- Lower half of the clamp that holds a drone's motor mount on its arm.
- The arm is a thin-walled aluminium tube, 30 mm outside. Datum: its axis, with x = 0 at the clamp's inner end.
- The upper half is part of the mount. It is 43 mm wide, and its flat joint face lies 4 mm below the axis. Tapped M3 holes go up into it at x = 14, 23 and 32, 18.5 mm to each side.
- The motor housing starts at x = 55.
- The rotor's axis is at x = 107 and lifts with up to 108 N. That presses the tube on this half with about 300 N near its outer end.
- It must grip without denting the tube, in pesticide mist and steady vibration.
- 800 a year.

To grip, the cap must reach the tube before it reaches the other half. Its flat faces therefore lie 5 mm below the axis, which leaves a 1 mm gap for the six screws to pull on.

The bore is 30 mm, the tube's own size, so that pressure spreads over the arc and not along two lines that would dent a thin wall. The cap runs 54 mm along the tube, all the room up to the housing less 1 mm, since a longer grip lowers the 300 N that the lift causes.

Round the tube the shell is 2 mm thick. The ears leave 5 mm under each screw head, with 6 mm counterbores that give the heads a flat seat, and 5.5 mm fillets lead the ears into the shell.

It is milled from 6061-T6 and anodised against the spray. The profile is the same along its whole length, so a cutter can follow it in long straight passes.

The model, in build123d:

```python
"""Clamp cap. The origin is on the rotor's axis, 18 mm above the tube's axis; the clamp's inner end is at x = -107."""

from build123d import *

X = Vector(1, 0, 0)
Z = Vector(0, 0, 1)
ON_BASE = (Align.CENTER, Align.CENTER, Align.MIN)
CLEAR = {2.5: 2.9, 3: 3.4, 4: 4.5, 5: 5.5}  # ISO 273 medium


def level(spots, z):
    return [(x, y, z) for x, y in spots]


ARM_Z = 494
MOTOR_Z = 512
ARM_D = 30
MOUNT_H = 36
SLEEVE_END, SLEEVE_SEAT, SLEEVE_OD, SLEEVE_W, SLEEVE_Z = -107, -53, 34, 43, ARM_Z - MOTOR_Z
CAP_TOP = SLEEVE_Z - 5
CAP_EAR = SLEEVE_Z - 10
CAP_LENGTH = SLEEVE_SEAT - SLEEVE_END
CLAMP_SCREWS = [(x, y) for x in (-93, -84, -75) for y in (18.5, -18.5)]


def rod(d, start, way, length, mode=Mode.ADD):
    """A cylinder on the part that is being built."""
    with Locations(Plane(start, z_dir=way)):
        Cylinder(d / 2, length, align=ON_BASE, mode=mode)


def holes(d, starts, way, depth):
    for start in starts:
        rod(d, start, way, depth, Mode.SUBTRACT)


def sleeve_section(low, high, ear_low, ear_high):
    """The part of the arm clamp between two heights, with its screw ears."""
    with BuildSketch() as section:
        with Locations((0, SLEEVE_Z)):
            Circle(SLEEVE_OD / 2)
        with Locations((0, (low + high) / 2)):
            Rectangle(SLEEVE_W, high - low, mode=Mode.INTERSECT)
        with Locations((0, (ear_low + ear_high) / 2)):
            Rectangle(SLEEVE_W, ear_high - ear_low)
        fillet([v for v in section.vertices() if 5 < abs(v.X) < SLEEVE_W / 2 - 1], 5.5)
    return section.sketch


with BuildPart() as cap:
    extrude(Plane.YZ.offset(SLEEVE_END) * sleeve_section(-2 * MOUNT_H, CAP_TOP, CAP_EAR - 0.5, CAP_TOP), CAP_LENGTH, dir=X)
    holes(ARM_D, [(SLEEVE_END, 0, SLEEVE_Z)], X, CAP_LENGTH)
    holes(CLEAR[3], level(CLAMP_SCREWS, CAP_TOP), -Z, 10)
    holes(6, level(CLAMP_SCREWS, CAP_EAR), -Z, 10)

result = cap.part
```
